This shaft turns the hand of a robot arm. A worm wheel drives it, and a yoke plate on its outer end carries the hand.

All positions are along the shaft from the wheel's middle plane, positive toward the yoke:
- wheel: hexagon bore 21 mm across flats, from -6 to 11
- two ball bearings 20 x 32 x 7: from -22 to -15, and from 11 to 18
- lip seal for a 20 mm shaft: 24 to 31
- yoke: hexagon hole 17 mm across flats, 32 to 40; it must be held without end play
- ring magnet for the angle sensor, bore 12, 4 mm long: -28.5 to -24.5

Peak torque is 32 N m, in both directions. The yoke's end is exposed to mud and rain. Wheel and yoke must come off for service. Forty a year.

Everything goes on from one end or the other, so the diameters fall away from a 24 mm collar in the middle. The collar runs from -15 to 10. Its round part stops the wheel at -6 and bears on the inner bearing; the rest is milled to the 21 mm hexagon. It ends 1 mm short of the wheel's hub, so the hub itself bears on the outer bearing.

The 17 mm hexagon measures 19.6 mm over its corners, so bearing and seal pass over it. Torsion there is 32 N m / (0.19 x 17³ mm³), about 35 MPa, which is low for 42CrMo4. Both hexagons are 0.04 mm under size, to slide in by hand.

The shaft ends 0.3 mm inside the yoke's outer face. An M6 screw with a washer, in a 17 mm deep hole, therefore clamps the yoke against the shoulder at 32. The arm's thick M6 washer can't do this: it is 17 mm across, no wider than the hexagon hole, and leaves the yoke loose. The washer here is 24 mm across and 4 mm thick, and reaches 2.2 mm past the hole's corners. Journals are 20.01 mm for a light press. The shaft is turned, milled for the hexagons and nickel-plated against the wet.

The part in OpenSCAD (millimetres):

```openscad
// Wrist shaft.

$fn = 96;
eps = 0.01;

PLAY = 0.04;  // comes off a spigot or shaft that slips in
K6 = 0.01;
bearing_w = 7;  // 6804, ISO 15

// worm wheel and its shaft
face = 12;
hub = 11;
shaft = 20;
hexagon = 17;
wheel_hexagon = 21;

BEAM_IN = 39;
WHEEL_PLANE = 7;
LID_FACE = -17;
magnet = 12;
MAGNET_W = 4;
YOKE_IN = 39;
YOKE_T = 8;

edge = 0.5;
collar = 1.2 * shaft;  // what bears on the inner ring of the wheel's bearings

// z toward the yoke, from the wheel's middle
journal = LID_FACE + 2 + bearing_w - WHEEL_PLANE;
start = LID_FACE - MAGNET_W - 1 - WHEEL_PLANE;
end = YOKE_IN + YOKE_T - WHEEL_PLANE - 0.3;

// The turned piece; edges are chamfered.
module turned() {
    r_magnet = (magnet - PLAY) / 2;
    r_shaft = (shaft + K6) / 2;
    r_collar = collar / 2;
    shoulder = start + MAGNET_W + 0.5;

    rotate_extrude()
        polygon([
            [0, start],
            [r_magnet - edge, start],
            [r_magnet, start + edge],
            [r_magnet, shoulder],
            [r_shaft - edge, shoulder],
            [r_shaft, shoulder + edge],
            [r_shaft, journal],
            [r_collar - edge, journal],
            [r_collar, journal + edge],
            [r_collar, hub - 1 - edge],
            [r_collar - edge, hub - 1],
            [r_shaft, hub - 1],
            [r_shaft, end - edge],
            [r_shaft - edge, end],
            [0, end]
        ]);
}

// Cuts away what lies outside a hexagon, from z0 to z1.
module hexagon_end(flats, z0, z1) {
    translate([0, 0, z0])
        linear_extrude(z1 - z0)
            difference() {
                circle(flats);
                circle(d = (flats - PLAY) / cos(30), $fn = 6);
            }
}

difference() {
    turned();
    hexagon_end(hexagon, BEAM_IN - WHEEL_PLANE, end + eps);
    hexagon_end(wheel_hexagon, -face / 2, hub);

    // M6; the screw clamps the yoke through a washer 24 across and 4 thick
    translate([0, 0, end - 17])
        cylinder(d = 6, h = 17 + eps);
}
```
